- Job: carry and connect a 20-cell battery protection circuit, parts on both faces, 84 V and 30 A.
- Datum: midway between the left and right mounting posts, 41.3 mm in front of the rear pair. x runs right, y to the rear.
- Posts: M2 screws at x ±25.75, y 41.3 and -38.5.
- Tap headers: 0.5 mm square pins at y -38.2, pitch 2.0, 18 from x -13.1 to 20.9 and three from -21.4 to -17.4. Tails reach 3.4 mm below the seat. Mouths at y -44.45 must stay clear for plugs.
- Sensor: two 0.5 mm wire cores at x 26.6, y -22.9 and -19.5.
- Copper lands reach y 43.5 and x ±27.9, and must stay 0.5 mm from cut edges.
- Room: 65 x 100 mm, centred on the datum.
- Heat: 2.4 W, in air at -20 to 60 °C, damp.
- 50,000 a year.

The lands and the header mouths fix the outline. Copper to x ±27.9 plus 0.5 mm needs 28.4 mm a side, so the width is 57 mm. Copper to y 43.5 puts the rear edge at 44. The front edge, also at 44, stops 0.45 mm short of the header mouths, so plugs enter freely. Corners are rounded 0.5 mm.

The material is FR4 laminate with 70 µm copper on both faces, to carry 30 A and spread the heat. It is drilled, plated, etched and routed in panels. At 1.6 mm thick, it lets the header tails stand 1.8 mm through for soldering.

Screw holes are 2.2 mm, which gives M2 screws 0.2 mm of play. The rear ones keep 1.6 mm of laminate to the edge.

A 0.5 mm square pin measures 0.71 mm across its corners, so 0.9 mm holes leave 0.19 mm for entry and solder. At 2.0 mm pitch, 1.1 mm remains between holes. The two sensor wires use the same drill.

The model, in CadQuery:

```python
"""Board."""

import cadquery as cq

WIDTH, LENGTH, CORNER = 57, 88, 0.5
THICK = 1.6
HOLE = 2.2  # M2, ISO 273 fine
HOLE_X, HOLE_REAR, HOLE_FRONT = 25.75, 41.3, -38.5
HOLES = [(x, y) for x in (-HOLE_X, HOLE_X) for y in (HOLE_REAR, HOLE_FRONT)]
PIN_PITCH = 2
PIN_HOLE = 0.9
LONG_WAYS, SHORT_WAYS, LONG_X, SHORT_X, HEADER_Y = 18, 3, 3.9, -19.4, -38.2
TAP_X = [x + ((ways - 1) / 2 - k) * PIN_PITCH
         for x, ways in ((LONG_X, LONG_WAYS), (SHORT_X, SHORT_WAYS)) for k in range(ways)]
SENSOR_PADS = (26.6, -21.2)
SENSOR_PITCH = 3.4

board = (
    cq.Workplane("XY")
    .box(WIDTH, LENGTH, THICK, centered=(True, True, False))
    .edges("|Z")
    .fillet(CORNER)
    .faces(">Z")
    .workplane(origin=(0, 0, THICK))
    .pushPoints(HOLES)
    .hole(HOLE)
    .pushPoints([(x, HEADER_Y) for x in TAP_X])
    .hole(PIN_HOLE)
    .pushPoints([(SENSOR_PADS[0], SENSOR_PADS[1] + side * SENSOR_PITCH / 2) for side in (-1, 1)])
    .hole(PIN_HOLE)
)

result = board
```
